- 200 a year, for the rear opening of a robot's elbow, where plugs and cable ends lie behind a cast cover.
- Datum: the centre of the opening's lower arc, x across and y up.
- The housing's face is egg-shaped: R74.5 below, R57.3 about a point 97 mm higher, joined by straight sides. Its rim is 7 to 8 mm wide, with a boss of R6.5 round each screw.
- The cover's rim is 4.5 mm wide, with a boss of R7.5 at each screw.
- M4 screws at (±68.8, 9.7), (0, −69.5), (±52.2, 106.2) and (0, 150).
- The screws close the joint to 0.8 mm.
- Splash, dust and oil outside. The cover is opened for service.

The seal has to follow an egg-shaped rim and still close round six screws that stand partly inside it. It is cut from 1 mm nitrile sheet, which resists oil and is squeezed by 20 % in the 0.8 mm gap.

The outline has R73.8 below and R57.3 above, so nothing sticks out past the housing. The band is 6.3 mm wide, more than the cover's rim. At each screw an ear of R6 runs inward and leaves 3.75 mm of rubber between the Ø4.5 hole and the inside. Outside the holes only about 2 mm remains. This is the narrowest place of the seal and the one to watch in a splash test.

The contour goes straight to the laser, so no tool is needed.

The part in CadQuery (millimetres):

```python
"""Elbow gasket."""

import math
import cadquery as cq

GASKET = 1
CLEAR = {3: 3.4, 4: 4.5, 5: 5.5, 6: 6.6, 8: 9, 10: 11, 16: 18}


def polar(r, angle):
    return r * math.cos(math.radians(angle)), r * math.sin(math.radians(angle))


EGG_R, LOBE_R, LOBE_RISE = 74.5, 58, 97
ELBOW_WALL = 7
EGG_NOTCHES = [(polar(EGG_R - 5, a), a) for a in (8, 172, 270)] + [((polar(LOBE_R - 5, a)[0], LOBE_RISE + polar(LOBE_R - 5, a)[1]), a) for a in (10, 90, 170)]


def egg(inset=0):
    """An egg-shaped outline about the centre of its lower arc, drawn in all round by the inset."""
    low, high = EGG_R - inset, LOBE_R - inset
    angle = math.degrees(math.asin((EGG_R - LOBE_R) / LOBE_RISE))
    (u0, v0), (u1, v1) = polar(low, angle), polar(high, angle)
    return (
        cq.Workplane("XY")
        .moveTo(-u0, v0)
        .threePointArc((0, -low), (u0, v0))
        .lineTo(u1, LOBE_RISE + v1)
        .threePointArc((0, LOBE_RISE + high), (-u1, LOBE_RISE + v1))
        .close()
    )


outline = egg(0.7)
inside = egg(ELBOW_WALL)
places = EGG_NOTCHES

window = inside.extrude(GASKET)
for (x, y), angle in places:
    notch = (
        cq.Workplane("XY")
        .center(5, 0)
        .slot2D(10 + 12, 12)
        .extrude(GASKET)
        .rotate((0, 0, 0), (0, 0, 1), angle)
        .translate((x, y, 0))
    )
    window = window.cut(notch)

gasket = (
    outline.extrude(GASKET)
    .cut(window)
    .faces(">Z")
    .workplane(origin=(0, 0, 0))
    .pushPoints([spot for spot, _ in places])
    .hole(CLEAR[4])
)

result = gasket
```
